A crank under the nose of a toy snake's gearbox flicks the tongue. This gear sits on the crank's shaft inside the box and turns it. Heights z are in mm above the tongue's plane, along the shaft.
- Shaft: 2.0 across with a flat 0.6 from its centre, from a shoulder at z 3.1 up to z 4.98. The gear must stay on without a fastener.
- Gearbox floor: top at z 3.0. It lies between gear and crank and carries both. They can lift 0.1 before the crank meets its underside.
- Driving pinion: 12 teeth, module 0.3, pitch radius 1.89, lying square to the shaft at z 6.67. It spans 3.0 to 7.4 from the shaft's axis. The crank turns at half its speed.
- A fixed boss passes overhead, underside z 5.2. A second one, 2.94 across, runs parallel to it, centred 5.33 behind the shaft's axis at z 6.17.
- Front wall 4.7 from the axis.
- If a child holds the tongue, the shaft takes up to 15 mN m.
- 200,000 a year, dry running.

Half speed from 12 teeth means 24, and the drive turns a corner, so they are face teeth on an 8.8 mm disc. Moulded acetal runs dry against the floor and its pinion.

A held tongue decides the strength. 15 mN m at 3.6 mm is 4.2 N on one tooth. With 0.68 mm at the root, 0.8 mm of length and a 0.65 mm lever, that gives 6 x 4.2 x 0.65 / (0.8 x 0.68²) = 44 MPa, which acetal bears.

The bore has the shaft's flat, so the flat carries the torque. It is 0.05 mm tighter than the shaft, which keeps the gear on by a press fit.

A 4.2 mm hub lengthens that grip and ends at z 4.98, 0.2 mm under the boss overhead. Below, it stands 0.2 mm proud of the disc and rests on the shaft's shoulder. Only this small ring can rub on the floor, and the gate's dimple in the disc's back stays clear.

The outer ends of the tips have a 0.2 mm bevel at 45 degrees, to pass under the second boss. Square ends, 4.3 mm from the axis at z 5.05, would be only 0.05 mm from it, and when the crank lifts by its 0.1 mm they would bite 0.02 mm into it. The bevel leaves 0.12 mm even then and spares the roots.

The part in build123d (millimetres):

```python
"""Tongue gear. Drawn, like the crank, with z = 0 in the tongue's plane."""

import math
from build123d import *

DRAFT = 1
PRESS = 0.1  # interference of a moulded seat; each such part is also trapped
MODULE = 0.3
PINION_TEETH = 9
TONGUE_PINION_TEETH = 12
TONGUE_CROWN_TEETH = 24
SHIFTS = {PINION_TEETH: 0.4, TONGUE_PINION_TEETH: 0.3}
CROWN_FACE = 0.8
CROWN_ROOT = 0.68
CROWN_TIP = 0.22
CROWN_BEVEL = 0.2  # at the outer ends of the tips, which pass under a boss
GEAR_WEB = 1.1
GATE_DIMPLE = (1.4, 0.3)  # across, deep: a gate's stub stays under the face
GATE_RADIUS = 3.1
END_PLAY = 0.1
CASE_WALL = 1.1
CRANK_SHAFT = 2
CRANK_FLAT = 0.4
NOSE_FLOOR = 1.9  # underside of the gearbox's nose over the tongue's plane
CRANK_SHOULDER = NOSE_FLOOR + CASE_WALL + END_PLAY
TONGUE_GEAR_BACK = CRANK_SHOULDER + 0.2
TONGUE_PITCH_PLANE = TONGUE_GEAR_BACK + GEAR_WEB + 1.25 * MODULE


def taper(d, z0, z1, mode=Mode.ADD, draft=DRAFT / 2):
    """A boss, peg or cored hole at the current locations: d across at z0, and narrowing by the draft toward z1."""
    tip = d / 2 - abs(z1 - z0) * math.tan(math.radians(draft))
    with Locations((0, 0, (z0 + z1) / 2)):
        Cone(*((d / 2, tip) if z1 > z0 else (tip, d / 2)), abs(z1 - z0), mode=mode)


def bore(d, z0, z1, mode=Mode.SUBTRACT):
    """A short parallel hole or pin at the current locations."""
    with Locations((0, 0, (z0 + z1) / 2)):
        Cylinder(d / 2, abs(z1 - z0), mode=mode)


def gate_dimple(radius, face, way):
    """Sunk into a face at that height, which looks up (1) or down (-1)."""
    with Locations((radius, 0)):
        taper(GATE_DIMPLE[0], face, face - way * GATE_DIMPLE[1], Mode.SUBTRACT, 20)


def pitch_radius(teeth):
    """Pinions are shifted, so this is where a gear rolls on its mate."""
    return MODULE * (teeth / 2 + SHIFTS.get(teeth, 0))


def crown(teeth, level, way):
    """A disc with face teeth, whose pitch plane is z = level; they point up (way 1) or down (-1), the first along +x."""
    root, radius = level - way * 1.25 * MODULE, pitch_radius(teeth)
    bore(2 * (radius + CROWN_FACE), root, root - way * GEAR_WEB, Mode.ADD)
    with BuildSketch(Plane.YZ.offset(radius - 0.1)) as tooth:
        Polygon((-CROWN_ROOT / 2, root), (CROWN_ROOT / 2, root), (CROWN_TIP / 2, level + way * 0.9 * MODULE), (-CROWN_TIP / 2, level + way * 0.9 * MODULE), align=None)
    with PolarLocations(0, teeth):
        add(Solid.extrude(tooth.sketch.face(), (CROWN_FACE, 0, 0)))


def crank_flat(d, z0, z1, mode):
    with BuildSketch(Plane.XY.offset(z0)) as section:
        Circle(d / 2)
        with Locations((d / 2 - CRANK_FLAT, 0)):
            Rectangle(d, d, align=(Align.MIN, Align.CENTER), mode=Mode.SUBTRACT)
    extrude(section.sketch, z1 - z0, mode=mode)


with BuildPart() as part:
    crown(TONGUE_CROWN_TEETH, TONGUE_PITCH_PLANE, 1)
    end, tip = pitch_radius(TONGUE_CROWN_TEETH) - 0.1 + CROWN_FACE, TONGUE_PITCH_PLANE + 0.9 * MODULE
    taper(2 * (end + tip - CROWN_BEVEL), 0, tip + 1, Mode.INTERSECT, 45)  # a wide cone that trims only the tips' outer ends
    bore(CRANK_SHAFT + 2.2, CRANK_SHOULDER, TONGUE_PITCH_PLANE + 0.2, Mode.ADD)
    crank_flat(CRANK_SHAFT - PRESS / 2, CRANK_SHOULDER, TONGUE_PITCH_PLANE + 1, Mode.SUBTRACT)
    gate_dimple(GATE_RADIUS, TONGUE_GEAR_BACK, -1)

result = part.part
```
